This part joins the plate behind a band saw's idler wheel to the box beam between the wheels. Origin: the idler's axis in the band's middle plane; y rearward, z up, in mm.
- The wheel plate leans back 41° from upright, its front face 35 behind the band's middle. The band's upper run passes 200 up the slope.
- Beam: top plate's underside at z 284; front face y −108, rear face y 66. Its walls end 220 inward of the axis.
- Idler: 406 flange, rim reaching 20 each side of the band's middle. The flange starts 14 in front of that middle; behind it the tread is 400, and from 8 behind the middle the rim is 394. It moves 16 inward for band changes.
- A column's sleeve block, y −46 to 54, z −43 to 5, meets the inner side at 220.
- Band pull: 11 kN inward at the axis, shared with a frame tube higher up.
- Coolant and chips.
- Quantity: 300 a year.

The plate is 12 mm S235, laser-cut, welded in and painted with the frame. It fills the space from 208 to 220 mm inward of the axis, 5 mm clear of the running wheel.

When the band is slackened the rim reaches 203 + 16 = 219 mm, which is 11 mm into the plate. A window lets it in. The window is 45 mm wide and grows from 108 mm long at the rear to 148 mm at the front, where the larger flange enters. At least 2 mm stays free to its edges. The sleeve block shuts part of its inner end, only 220 − 219 = 1 mm from the slackened flange, so no weld bead may stand on the block there.

The foot is 38 mm deep, which leaves about 16 mm of metal in front of the window's lower corner. The joint with the wheel plate ends 165 mm up the slope, 35 mm short of the band.

The window also takes much of the sleeve block's seat. A 13 mm strip behind it and a small corner in front remain for welding. That joint, and how the pull divides between plate and tube, are still to be tested.

The model, in CadQuery:

```python
"""Left side plate.

x runs inward from the face beside the idler, 208 from the idler's axis. y runs rearward and z up, but from the machine's origin: the axis lies at y 196.3, z 810.6.
In the wheel frame s runs up the wheels' slope from the axis, and w forward along the axle from the band's middle.
"""

import math
import cadquery as cq

TILT = 41  # of the wheels' plane, from upright
BAND_T = 0.9
CUT_Y, CUT_Z, PUSH = 55, 648, 15  # the band's middle in the guides, which push it down off the wheels' tangent
WHEEL_D = 400
BAND_R = (WHEEL_D + BAND_T) / 2
SIN, COS = math.sin(math.radians(TILT)), math.cos(math.radians(TILT))
AXLE_Y, AXLE_Z = CUT_Y + (BAND_R + PUSH) * SIN, CUT_Z + (BAND_R + PUSH) * COS
PLATE_W1 = -35
BOX_T = 12
SIDE_S0, SIDE_S1 = -105, 165  # where the joint with the wheel plate starts and ends, up the slope
SIDE_TOES, RIM_WINDOW = (38, 14), [(-54, -22), (54, -22), (74, 23), (-74, 23)]  # the foot's depth, on this plate and on the one at the drive wheel; the window takes the slackened idler's rim
BOX_Y0 = 88
BOX_Y1 = 262
BOX_Z1 = 1107


def upright(s, w):
    """(y, z) of a place in the wheel frame."""
    return AXLE_Y + s * SIN - w * COS, AXLE_Z + s * COS + w * SIN


def side_plate(toe):
    under = BOX_Z1 - BOX_T
    notch = (BOX_Y1 - upright(SIDE_S1, 0)[0]) / -COS  # the band's upper run passes behind this corner
    corners = [
        (BOX_Y0, under),
        (BOX_Y0, 935),
        upright(SIDE_S0, PLATE_W1 + toe),
        upright(SIDE_S0, PLATE_W1),
        upright(SIDE_S1, PLATE_W1),
        upright(SIDE_S1, notch),
        (BOX_Y1, under),
    ]
    return cq.Workplane("YZ").polyline(corners).close().extrude(BOX_T)


window = (
    cq.Workplane("YZ")
    .polyline([upright(s, w) for s, w in RIM_WINDOW])
    .close()
    .extrude(BOX_T)
    .edges("|X")
    .fillet(5)
)
plate = side_plate(SIDE_TOES[0]).cut(window)

result = plate
```
